- Bearing for the end of a small gear shaft in a servo; four per servo, 6,000 a year.
- Shaft: hardened steel, ground to 1.98 mm, greased; about 0.01 mm of play wanted after fitting.
- Housing: 3.00 mm blind hole, 1.8 mm deep, in aluminium. Datum: the face round the hole. At one position the hole breaks into the motor's seat, and the motor can lies 1.4 mm under that face.
- A gear's end face must run 0.4 mm above that face, on the bush itself.
- At one position a gear with a 4.4 mm recess, 0.2 mm deep, drops over the bush and is centred by it during assembly.
- Up to 110 N sideways in a stall; shafts turn at up to 1,720 rpm and reverse constantly.

A ball bearing won't fit a 3 mm hole round a 2 mm shaft, so this is a plain bush. Phosphor bronze runs well on hardened steel with grease and stands the load: 110 N on about 2 × 1.55 mm is 35 MPa, and only in a stall.

The body is 3.015 mm across, a press fit in the 3.00 mm hole. Pressing closes the 2.00 mm reamed bore by about 0.01 mm, which leaves the play that is asked for. It is 1.3 mm long, so it stops clear of the hole's bottom, and 0.1 mm short of the motor can at the position where that lies under it.

The flange is 0.4 mm thick and gives the gear a bronze face to run on instead of aluminium. At 4.2 mm across, it enters the 4.4 mm recess with 0.1 mm all round. Chamfers of 0.15 mm ease the bush into its hole and the shaft into the bush.

CAD program (build123d, mm):

```python
"""Pin bush. The flange stands on z = 0, the body hangs under it."""

from build123d import *

BUSH_PRESS = 0.015
EDGE = 0.15
BUSH_BORE, BUSH_D, BUSH_L, FLANGE_D, FLANGE_T = 2, 3, 1.3, 4.2, 0.4
UPRIGHT = (Align.CENTER, Align.CENTER, Align.MIN)


def peg(d, z0, z1, *spots, mode=Mode.ADD):
    with Locations(*[(x, y, z0) for x, y in spots or [(0, 0)]]):
        Cylinder(d / 2, z1 - z0, align=UPRIGHT, mode=mode)


def bore(d, z0, z1, *spots):
    peg(d, z0, z1, *spots, mode=Mode.SUBTRACT)


def rims(piece, d, *heights):
    """The circular edges of that diameter at those heights."""
    return [e for e in piece.edges().filter_by(GeomType.CIRCLE)
            if abs(e.radius - d / 2) < 1e-4 and any(abs(e.arc_center.Z - z) < 1e-4 for z in heights)]


with BuildPart() as piece:
    peg(FLANGE_D, 0, FLANGE_T)
    peg(BUSH_D + BUSH_PRESS, -BUSH_L, 0)
    bore(BUSH_BORE, -BUSH_L, FLANGE_T)
    chamfer(rims(piece, BUSH_D + BUSH_PRESS, -BUSH_L) + rims(piece, BUSH_BORE, FLANGE_T), EDGE)

result = piece.part
```
